- Closes the belly of a small camera drone and cools its two processors. 500,000 a year.
- Datum: joint with the frame, z = 0 (up positive); x from the centre line, y forward.
- Frame rim, right half, mirrored on the left: (15.5, -67.5), (23.3, -60.7), (26, -50), (28, -35), (28, 42), (21, 46), (19, 52), (18, 66.5).
- Frame screws, 1.7 mm with 3.2 mm heads, from below: (±13.5, 63.6), (±24.8, 38.8), (±25, -3), (±18.2, -60.6).
- Processors: 2.5 W each, at (0, 21.5) and (0, -13), faces at z = 2.8. Soft pads between, 11 × 11 × 0.5 mm, 5 W/mK.
- Looking down through it: 6 mm lenses at (0, 39) and (0, -51), 9.9 mm sonars at (±7, 4), reaching z = -2.4.
- Two feet, 19 × 6.4 mm, screw on below at (±20.6, -42), from inside, 5.5 mm either side of centre.
- Room below the joint: 3 mm. Air at up to 40 °C.
- A delivery carton, 89 × 185 mm, is taped on below. It touches the plate's front edge and lies 6.1 mm under the plate at the feet, with foam tape between them from y = 44 to 54.

Heat has to cross from two chips to the outside air, so I want metal, and at this volume a die casting in A380 gives fins, pedestals and rim in one shot. Two pedestals, 11 mm square at the foot and 10.6 mm at the top, rise to z = 2.3 and meet the pads. Each pad then costs 2.5 W × 0.5 mm / (5 W/mK × 111 mm²) = 2.3 K.

The step from the plate to the air is far bigger. With its fins the underside has about 80 cm², and with the rotors stopped it sheds some 12 W/m²K, radiation included: 5 W / (12 W/m²K × 0.0080 m²) = 52 K. In air of 40 °C the plate can reach 92 °C, which burns fingers, and under the carton it gets hotter still. So it can't carry both processors at full load on the ground: the firmware must throttle them, by their own temperature sensors, to keep the plate below 60 °C. In flight the carton screens the fins from the rotors' air too, and I have no sum for that: both processors' temperatures must be measured at full load in a hover with the carton on, in air of 40 °C.

The plate is 2.5 mm deep, which just covers the sonars. I core it from above to a 1.1 mm floor, and leave full-depth seats round the frame screws. Between y = -44 and 32 its middle is hollowed from below instead, so that eight fins, 1.4 mm high at 3.6 mm pitch, stand under a 1.1 mm web. A solid band across the fin field, 14 mm wide, surrounds the sonars.

The sensor holes are cast with 3° draft, 10.6 and 6.6 mm wide. The carton covers all four, and no hole in this plate can help that: while it is on, the firmware must ignore these lenses and sonars, and the pilot must land by eye. The frame screws' heads sink into cast counterbores. All twelve 2 mm screw holes are drilled in a jig, which spares the die thin pins.

The core's walls have 5° of draft, so the fin field and the frame screws' seats widen toward the floor: straight walls, 1.4 mm high, would drag as the casting leaves the die. The feet of these walls, the fins and the pedestals have 0.4 mm radii, since sharp ones can tear as the metal shrinks. The rim leans by 5° too. A 24° bevel would leave a lip of only 0.13 mm beside the counterbores at (±13.5, 63.6) and 0.23 mm at (±25, -3), too thin to fill; at 5° these lips are 0.85 and 0.95 mm thick. The plate's lower front edge then lies 0.7 mm further forward than with the bevel, and the carton hangs 0.04 mm lower there, which its foam tape takes up.

CAD program (CadQuery, mm):

```python
"""Heat plate."""

import math
import cadquery as cq

CLEAR = 2.0
HEAD_ROOM = 3.7
KEEL = [(15.5, -67.5, 4), (23.3, -60.7, 5), (26, -50), (28, -35), (28, 42, 2.5), (21, 46, 4), (19, 52, 8), (18, 66.5, 2.5)]
# right half of the core's outline, which steps round the frame screws' seats
CORE = [(14.8, -65.7, 1.5), (14.8, -57.3, 2), (22.2, -57.3, 1), (26.2, -35, 5), (26.2, -6.3, 1), (21.7, -6.3, 2), (21.7, 0.3, 2), (26.2, 0.3, 1),
        (26.2, 35.5, 1), (21.5, 35.5, 2), (17.2, 51.7, 5), (16.6, 60.3, 1), (10.2, 60.3, 2), (10.2, 64.7, 1)]
PLATE_SCREWS = [(13.5, 63.6), (24.8, 38.8), (25, -3), (18.2, -60.6)]
MAIN_Z = 4
PLATE_DEPTH, PLATE_WALL = 2.5, 1.1
FOOT_RADIUS = 0.4  # at the feet of the core's walls, the fins and the pedestals
FIN_PITCH, FIN_COUNT, FIN_FIELD = 3.6, 8, (15.6, -44, 32)
DOWN_CAMERAS, SONARS = [(0, 39), (0, -51)], [(7, 4), (-7, 4)]
CHIPS = [(0, 21.5), (0, -13)]
FOOT_AT = (20.6, -42)
FOOT_SCREWS = [(FOOT_AT[0], FOOT_AT[1] + s * 5.5) for s in (1, -1)]


def tan(degrees):
    return math.tan(math.radians(degrees))


def both(half):
    """A right half and its mirror image."""
    return [*half, *((-p[0], *p[1:]) for p in reversed(half) if p[0])]


def box(u0, u1, v0, v1, r=0):
    return [(u0, v0, r), (u1, v0, r), (u1, v1, r), (u0, v1, r)]


def sketch(points, z=0):
    """A polygon at a height; a third number rounds that corner."""
    wire = cq.Wire.makePolygon([cq.Vector(p[0], p[1], z) for p in points], close=True)
    for p in points:
        if p[2:] and p[2]:
            at = cq.Vector(p[0], p[1], z)
            corner = min(wire.Vertices(), key=lambda v: (v.Center() - at).Length)
            wire = wire.fillet2D(p[2], [corner])
    return cq.Workplane("XY").add(wire).toPending()


def pad(outline, z0, z1, taper=0.0):
    """Extrudes an outline from z0 to z1, narrowing by the taper on its way."""
    return sketch(outline, z0).extrude(z1 - z0, taper=taper)


def discs(spots, d, z0, z1, taper=0.0):
    return cq.Workplane("XY", origin=(0, 0, z0)).pushPoints(spots).circle(d / 2).extrude(z1 - z0, taper=taper)


PEDESTAL_TOP = MAIN_Z - 1.7

half, y0, y1 = FIN_FIELD

core = (
    pad(both(CORE), 0, PLATE_WALL - PLATE_DEPTH, 5)
    .cut(pad(box(-half - 1.2, half + 1.2, y0 - 1.2, y1 + 1.2, 2), -PLATE_DEPTH, 0, 5))
    .faces("<Z").edges().fillet(FOOT_RADIUS)
)

plate = pad(both(KEEL), 0, -0.5, 3).union(
    # steep, to leave a full lip beside the screws' heads
    sketch(both(KEEL), -0.5).offset2D(-0.5 * tan(3)).extrude(0.5 - PLATE_DEPTH, taper=5)
)
for x, y in CHIPS:
    plate = plate.union(pad(box(x - 5.5, x + 5.5, y - 5.5, y + 5.5, 1.5), 0, PEDESTAL_TOP, 5))
plate = plate.edges(cq.selectors.BoxSelector((-6, -19, -0.1), (6, 28, 0.1))).fillet(FOOT_RADIUS)

# cored out from above, but for the rim, the fin field and the screws' seats
plate = plate.cut(core)

# the gaps beside and between the fins, which leave a band round the sonars
gap = half - FIN_COUNT / 2 * FIN_PITCH
for start, end in ((y0, SONARS[0][1] - 7), (SONARS[0][1] + 7, y1)):
    slot = pad(box(-gap, gap, start, end, 1), -PLATE_DEPTH, -PLATE_WALL, 5).faces(">Z").edges().fillet(FOOT_RADIUS)
    for k in range(FIN_COUNT + 1):
        plate = plate.cut(slot.translate(((k - FIN_COUNT / 2) * FIN_PITCH, 0, 0)))

plate = (
    plate
    .cut(discs(SONARS, 10.6, -PLATE_DEPTH, 1, 3))
    .cut(discs(DOWN_CAMERAS, 6.6, -PLATE_DEPTH, 1, 3))
    .cut(discs(both(PLATE_SCREWS), HEAD_ROOM, -PLATE_DEPTH, -PLATE_WALL, 3))
    .cut(discs(both([*PLATE_SCREWS, *FOOT_SCREWS]), CLEAR, -PLATE_DEPTH, 1))
)

result = plate
```
